This left foot tray of a balancing transporter carries a rubber mat, passes up to the whole weight of a 100 kg rider to a cast deck plate and keeps the shoe off the central spine. From the axle's centre at the machine's middle (x left, y rearward, z up), the plate's top is at z = 110 for x = 62 to 181 and y = -66 to 100, with M4 threads at x = 80 and 150, y = -44 and 78; the spine's flank is at x = 46 at z = 100 and leans inward by 5 degrees; and the shells' edge runs from z = 105 at (44, -101), past x = 194, to z = 87 at (49, 157). The mat, with corners at (58, -71), (164, -67), (167, 98) and (60, 122), lies at z = 120 over the axle, falling 2.5 degrees rearward, and needs 2.5 mm of sink inside its 4 mm rim, holes for barbed 4.2 mm pegs at (63, -45), (63.5, 25), (64, 95), (90.5, -65), (140.5, -63), (161, 15), (90.5, 110) and (140.5, 99), and passages for 20 mm sleeves at (95, -25) and (95, 59); 20,000 a year, outdoors.

The tray is a skin over a strong plate, so it should carry weight straight down and not bend. It is injection moulded in PC-ABS with a 2.5 mm wall. Six ribs, 1.4 mm thick, run fore and aft under it and stand on the deck plate, so the foot's load goes through them in compression.

The mat's field has to sink to work its sensors. A bed 2.5 mm deep gives that travel, with a ledge left round it for the mat's rim. Each of the eight 4.3 mm peg holes has a 10 mm land at full height, so the pegs don't hang in the air. Two 24 mm holes pass the sleeves with 2 mm to spare all round.

Four screws sit in 9 mm wells that reach down to 1.8 mm above the plate, so their heads stay below the mat. Along the spine a 2.5 mm wall rises to z = 162 and keeps 0.3 mm off it. The outer edge turns down 4.5 mm to meet the shells.

The model, in build123d:

```python
"""Left tray."""

import math
from functools import cache
from build123d import *

WALL = 2.5  # of all shells
FAR = 300  # beyond the body, for cuts that go right through
CUT, KEEP, ASIDE = Mode.SUBTRACT, Mode.INTERSECT, Mode.PRIVATE
SIDE_SEAM = 7
FRONT_ROWS = [
    (-60, -102, (6, -101.5), (30, -101), (197, -81), 203),
    (-7, -132, (6, -131.3), (30, -130), (203, -95), 207),
    (20, -134, (24, -128), (60, -126), (207, -94), 210),
    (55, -128, (37, -120), (100, -116), (210, -91), 213),
    (85, -117, (42, -109), (138, -102), (207, -84), 211),
    (105, -108, (44, -101), (158, -91), (196, -80), 201),
    (128, -97, (45, -91), (166, -79), (178, -75), 183),
]
REAR_ROWS = [
    (-60, 122, (30, 121), (90, 113), (195, 84), 203),
    (-7, 167, (30, 166), (56, 163), (197, 113), 207),
    (20, 171, (34, 169), (68, 165), (200, 114), 210),
    (55, 171, (42, 165), (118, 148), (203, 111), 213),
    (85, 170, (46, 158), (160, 125), (200, 108), 211),
    (105, 163, (46, 152), (162, 115), (189, 103), 201),
    (128, 154, (46, 143), (154, 105), (172, 96), 183),
]
FRONT_CORNER, REAR_CORNER = (30, 48), (14, 30)  # length of the rounding along the end and along the side
DECK, DECK_SLOPE, TRAY_RIM = 120, 2.5, 4.5  # top of the trays over the axle; they fall to the rear
FRONT_APRON = (44, -76), (176, -78), (44, -101, 110)  # the line where a tray bends down, and its lowest corner
REAR_APRON = (60, 129), (179, 104), (49, 157, 93)
SPINE_FOOT = 100
TRAY_WALL = [(-103, 104), (-103, 109), (-66, 145, 25), (108, 163, 18), (123, 147, 30), (157, 93, 3), (152, 86)]  # (y, z)
MAT = [(58, -71, 4), (164, -67, 10), (167, 98, 12), (60, 122, 5)]
MAT_RIM, MAT_SINK = 4, 2.5  # the mat lies on its rim, and a foot sinks its field into a bed in the tray
MAT_PEGS = [(63, -45), (63.5, 25), (64, 95), (90.5, -65), (140.5, -63), (161, 15), (90.5, 110), (140.5, 99)]  # barbed, they button it to the tray
PEG_HOLE = 4.3
PLUNGERS = [(95, -25), (95, 59)]
TRAY_SCREWS, TRAY_SEAT = [(x, y) for x in (80, 150) for y in (-44, 78)], 1.8
SPINE_HALF = 46
SPINE_LEAN = 5
PLATE_Y = (-66, 100)
PLATE_TOP = 110


def spot(axis, u, v, w):
    """The point (u, v) of a view along the axis, at station w. Views: x shows (y, z), y shows (x, z), z shows (x, y)."""
    return Vector(*{"x": (w, u, v), "y": (u, w, v), "z": (u, v, w)}[axis])


def tan(degrees):
    return math.tan(math.radians(degrees))


def rect(u0, u1, v0, v1):
    return [(u0, v0), (u1, v0), (u1, v1), (u0, v1)]


def both(points):
    """The points and their mirror images."""
    return [*points, *((-p[0], *p[1:]) for p in reversed(points) if p[0])]


def grown(corners, grow, r=0):
    """The corners of a polygon that is grown all round: place, radius, and the ways in and out."""
    flat = [Vector(*c[:2]) for c in corners]
    hand = math.copysign(1, sum(a.cross(b).Z for a, b in zip(flat, flat[1:] + flat[:1])))
    for k, corner in enumerate(corners):
        come, go = (flat[k] - flat[k - 1]).normalized(), (flat[(k + 1) % len(flat)] - flat[k]).normalized()
        point, radius = flat[k] + (come + go).cross(Vector(0, 0, hand)) * (grow / (1 + come.dot(go))), corner[2] if len(corner) > 2 else r
        yield point, radius and max(radius + math.copysign(1, come.cross(go).Z * hand) * grow, 0.3), come, go


def sketch(axis, corners, at, r=0, grow=0):
    """A polygon with corners of radius r (or a corner's own third number), grown all round."""
    bends = []
    for point, radius, come, go in grown(corners, grow, r):
        turn = math.radians(come.get_angle(go))
        if radius:
            reach, crown = radius * math.tan(turn / 2), radius / math.cos(turn / 2) - radius
            bends.append([point - come * reach, point + (go - come).normalized() * crown, point + go * reach])
        else:
            bends.append([point])
    bends = [[spot(axis, p.X, p.Y, at) for p in bend] for bend in bends]
    edges = []
    for bend, after in zip(bends, bends[1:] + bends[:1]):
        edges += [Edge.make_three_point_arc(*bend)] if len(bend) > 1 else []
        edges += [Edge.make_line(bend[-1], after[0])] if (bend[-1] - after[0]).length > 1e-6 else []
    return Face(Wire(edges))


def pad(axis, outlines, start, end, draft=0, r=0, grow=0, mode=Mode.ADD):
    """Extrudes one polygon, or several, from start to end. It narrows on its way by the draft."""
    way = spot(axis, 0, 0, end - start).normalized()
    outlines = outlines if isinstance(outlines[0], list) else [outlines]
    faces = [sketch(axis, o if sketch(axis, o, start, r).normal_at().dot(way) > 0 else o[::-1], start, r, grow) for o in outlines]
    return extrude(faces, amount=abs(end - start), dir=way, taper=draft, mode=mode)


def pocket(*sizes, **more):
    return pad(*sizes, **more, mode=CUT)


def boss(axis, centres, d, start, end, draft=0, mode=Mode.ADD):
    """Round bosses, d across at start. They narrow toward end by the draft, or widen if it is negative."""
    way, length = spot(axis, 0, 0, end - start), abs(end - start)
    planes = [Plane(spot(axis, *c[:2], start), z_dir=way) for c in centres]
    rods = [Solid.make_cone(d / 2, d / 2 - length * tan(draft), length, p) if draft else Solid.make_cylinder(d / 2, length, p) for p in planes]
    return Part(rods) if mode is ASIDE else add(rods, mode=mode)


def bore(*sizes, **more):
    return boss(*sizes, **more, mode=CUT)


def plan_of(row):
    return [Vector(0, row[1]), *(Vector(*p) for p in row[2:5]), Vector(row[5], SIDE_SEAM)]


def level(rows, k, depth, corner):
    """The left half of one level of the skin, so deep under the paint."""
    here, under, over = rows[k], rows[max(k - 1, 0)], rows[min(k + 1, len(rows) - 1)]
    plan, way = plan_of(here), math.copysign(1, here[1])
    outward = [(b - a).normalized().cross(Vector(0, 0, -way)) for a, b in zip(plan, plan[1:])]
    points = []
    for i, point in enumerate(plan):
        a, b = outward[max(i - 1, 0)], outward[min(i, 3)]
        out = Vector(0, way) if i == 0 else Vector(1, 0) if i == 4 else (a + b) / (1 + a.dot(b))
        lean = (plan_of(over)[i] - plan_of(under)[i]).dot(out.normalized()) / (over[0] - under[0])
        points.append(point - out * (depth * math.hypot(1, lean)) + Vector(0, 0, here[0]))
    middle, ridge, crease, apex, seam = points
    start = apex + (crease - apex).normalized() * min(corner[0] - depth / 2, 0.6 * (crease - apex).length)
    end = apex + (seam - apex).normalized() * (corner[1] - depth / 2)
    centre = Vector(0, SIDE_SEAM, here[0])
    lines = [(end, seam), (seam, centre), (centre, middle), (middle, ridge), (ridge, crease), (crease, start)]
    return Wire([Edge.make_bezier(start, apex, end), *(Edge.make_line(*line) for line in lines)])


@cache
def skin(end, depth=0):
    """The left half of the body's "front" or "rear", lofted through its levels, with a crease at the chin."""
    rows, corner = (FRONT_ROWS, FRONT_CORNER) if end == "front" else (REAR_ROWS, REAR_CORNER)
    levels = [level(rows, k, depth, corner) for k in range(len(rows))]
    with BuildPart() as body:
        add(Solid.make_loft(levels[1:]))
        add(Solid.make_loft(levels[:2], ruled=True))
    return body.part


def deck_z(y):
    return DECK - y * tan(DECK_SLOPE)


def deck_plane(depth=0, apron=None):
    """The top of a tray, or of one of its aprons, lowered by depth."""
    a, b, c = [Vector(x, y, z[0] if z else deck_z(y)) for x, y, *z in apron or ((0, 0), (1, 0), (0, 1))]
    up = (b - a).cross(c - a).normalized()
    return Plane(a, z_dir=up if up.Z > 0 else -up).offset(-depth)


@cache
def roof(depth=0):
    """All that lies under the left tray's top, lowered by depth."""
    with BuildPart() as body:
        pad("z", rect(-1, 230, -150, 200), -80, 140)
        for apron in (None, FRONT_APRON, REAR_APRON):
            split(bisect_by=deck_plane(depth, apron), keep=Keep.BOTTOM)
    return body.part


def spine_x(z):
    return SPINE_HALF - (z - SPINE_FOOT) * tan(SPINE_LEAN)


def spine_sides(out=0):
    """The spine seen from the front, wider by out on each side."""
    return both([(spine_x(z) + out, z) for z in (70, 230)])


@cache
def tray_body():
    with BuildPart() as body:
        add([skin("front"), skin("rear")])
        add(roof(), mode=KEEP)
    return body.part


ON_DECK = Pos(0, 0, DECK) * Rot(-DECK_SLOPE, 0, 0)


def peg_holes():
    return [tuple((ON_DECK * Pos(x, y, -WALL / 2)).position)[:2] for x, y in MAT_PEGS]


def mat_bed(wall=0):
    with BuildPart(mode=ASIDE) as bed:
        pad("z", [corner[:2] for corner in MAT], 0.5, -MAT_SINK - wall, 20, r=14, grow=1.05 * wall - MAT_RIM)
        if not wall:  # each peg has a land
            bore("z", MAT_PEGS, 10, 0.5, -MAT_SINK, -20)
    return ON_DECK * bed.part


def tray_wells():
    add(mat_bed(), mode=CUT)
    bore("z", TRAY_SCREWS, 9, PLATE_TOP + TRAY_SEAT, 140, -1)


@cache
def make_left_tray():
    with BuildPart() as room:
        add([skin("front", WALL), skin("rear", WALL)])
        add(mat_bed(WALL), mode=CUT)
        boss("z", peg_holes(), 6.6, 105, 125, 1)
        add(roof(WALL), mode=KEEP)
        pocket("z", [rect(x - 0.7, x + 0.7, PLATE_Y[0] + 8, PLATE_Y[1] - 6) for x in (70, 111, 125, 139, 150, 176)], PLATE_TOP, 126, -0.5)  # ribs
        bore("z", TRAY_SCREWS, 13, PLATE_TOP, 126, -1)
    with BuildPart() as tray:
        add(tray_body())
        add(room.part, mode=CUT)
        with BuildPart(mode=CUT):
            add(roof(TRAY_RIM))
            add(mat_bed(WALL), mode=CUT)
            pocket("z", [(60, PLATE_Y[0]), (178, PLATE_Y[0]), (178, 84), (168, PLATE_Y[1]), (60, PLATE_Y[1])], PLATE_TOP, 126)
        with BuildPart():  # the wall that guards the spine
            pad("x", TRAY_WALL, 30, 70)
            pad("y", both([(spine_x(70) + 0.3 + WALL, 70), (spine_x(230) + 0.3 + WALL, 230)]), -FAR, FAR, mode=KEEP)
            add(roof(WALL / 2), mode=CUT)
        pocket("y", spine_sides(0.3), -FAR, FAR)
        tray_wells()
        bore("z", TRAY_SCREWS, 4.5, 100, 130)
        bore("z", PLUNGERS, 24, 100, 130)
        bore("z", peg_holes(), PEG_HOLE, 100, 130)
    return tray.part


result = make_left_tray()
```
